- Closes the top of a linear drive's motor housing and passes the whole drive force to a load cell. Two drives in each product, so 10 a year.
- Datum: the housing's rim, on the drive's axis.
- Housing: 39 mm outside, 30.2 mm bore, six M2.5 threads on a 34.6 mm circle, two of them in line with the pins below.
- Load cell above: 19 mm across, M6 stud 6 mm long, on the axis.
- Two 3 mm pins come down from above, 12.3 mm either side of the axis, and end 1 mm below the rim. They hold the drive against turning and must slide.
- The motor's back is 8.5 mm below the rim; its leads leave sideways from 3.5 mm below the rim.
- Force: 2360 N pull, 1220 N push. Dry, indoors.

The force comes in on one M6 stud and leaves through a ring of small screws, so the cap is a stiff disc. I turn it from 7075-T6 and drill its holes on the mill.

The flange is 3 mm thick and a spigot adds 3 mm, which gives the stud all its 6 mm of thread. The spigot measures 30.15 mm in the 30.2 mm bore and centres the cell on the drive. It ends 3 mm below the rim, just short of the motor's leads.

Six M2.5 screws share 2360 N, so each takes 393 N, or about 116 MPa on 3.4 mm². The two pin holes are 3.2 mm, loose enough to slide on the 3 mm pins, so the pins take the motor's torque but none of the pull.

CAD program (OpenSCAD, mm):

```openscad
// Housing cap. z = 0 is the drive's top pivot, 22.5 mm above the housing's rim; the rim lies at z = -22.5.

$fn = 96;
eps = 0.01;

CLEAR = 2.9;
TORQUE_PINS = [[-12.3, 0], [12.3, 0]];
TORQUE_PIN_D = 3.2;
CELL_THREAD = 6;
CAP_TOP = -19.5;
COLLAR_D = 39;
HOUSING_TOP = -22.5;
SPIGOT_END = -25.5;
CAP_CIRCLE = 34.6;
MOTOR_ROOM = 30.2;
SPIGOT_D = MOTOR_ROOM - 0.05;
CHAMFER = 0.5;

module housing_cap() {
    rotate_extrude()
        polygon([
            [0, CAP_TOP],
            [COLLAR_D / 2 - CHAMFER, CAP_TOP],
            [COLLAR_D / 2, CAP_TOP - CHAMFER],
            [COLLAR_D / 2, HOUSING_TOP],
            [SPIGOT_D / 2, HOUSING_TOP],
            [SPIGOT_D / 2, SPIGOT_END + CHAMFER],
            [SPIGOT_D / 2 - CHAMFER, SPIGOT_END],
            [0, SPIGOT_END]
        ]);
}

// A hole through the whole height of the cap.
module hole(d) {
    translate([0, 0, SPIGOT_END - eps])
        cylinder(d = d, h = CAP_TOP - SPIGOT_END + 2 * eps);
}

difference() {
    housing_cap();
    hole(CELL_THREAD);
    for (p = TORQUE_PINS)
        translate(p) hole(TORQUE_PIN_D);
    for (i = [0:5])
        rotate(i * 60) translate([CAP_CIRCLE / 2, 0]) hole(CLEAR);
}
```
